A short upright fills the front frame between two small drawers of a wardrobe and hides the edges of the two 18 mm boards that carry their slides. Measured from the centreline, the door faces and the lower rail's upper face, those boards fill 2 to 20 mm on each side from 45 mm back, the drawer fronts start 23 mm out and want 3 mm of air, and the upper rail's underside is 140 mm up. Both rails stand 8 mm proud of the door faces and have a notch 26.2 mm wide and 5 mm deep, open from front to back; 150 pieces a year are wanted, for heated rooms.

The drawer gaps allow 40 mm of width, which also covers both boards' edges. The piece is mahogany with upright grain, 45 mm deep behind the door faces, and is glued to the boards and rails.

A rib 26 mm wide runs down the middle, 8 mm proud, so its face comes level with the rails. The rib goes through the whole depth at the ends and passes the shoulders by 5 mm, which makes it its own tongue in the rails' notches. As these are open at the front, the muntin slides in after both rails are fixed.

It is 139.6 mm long between the shoulders and 149.6 mm over the rib, 0.4 mm less than the space in both cases, so it can't force the rails apart. It is sawn as one block and routed from its two sides.

The model, in FreeCAD:

```python
"""Muntin. x = 0 is the centreline and y = 0 the door faces, with y running to the rear;
z = 0 is at mid-height, 70 mm above the lower rail's upper face."""

import FreeCAD as App
import Part
from FreeCAD import Vector

END_PLAY = 0.4
MID_DECK = 480
LEDGE = 645
POST_FLAT = 5
POST_BACK = 45
RAIL, RAIL_PROUD, MUNTIN, MUNTIN_RIB = 25, 8, 40, 26

between = LEDGE - RAIL - MID_DECK - END_PLAY
rib_height = between + 2 * POST_FLAT

rib = Part.makeBox(
    MUNTIN_RIB,
    RAIL_PROUD + POST_BACK,
    rib_height,
    Vector(-MUNTIN_RIB / 2, -RAIL_PROUD, -rib_height / 2),
)

body = Part.makeBox(
    MUNTIN, POST_BACK, between, Vector(-MUNTIN / 2, 0, -between / 2)
)

result = body.fuse(rib).removeSplitter()
Part.show(result)
```
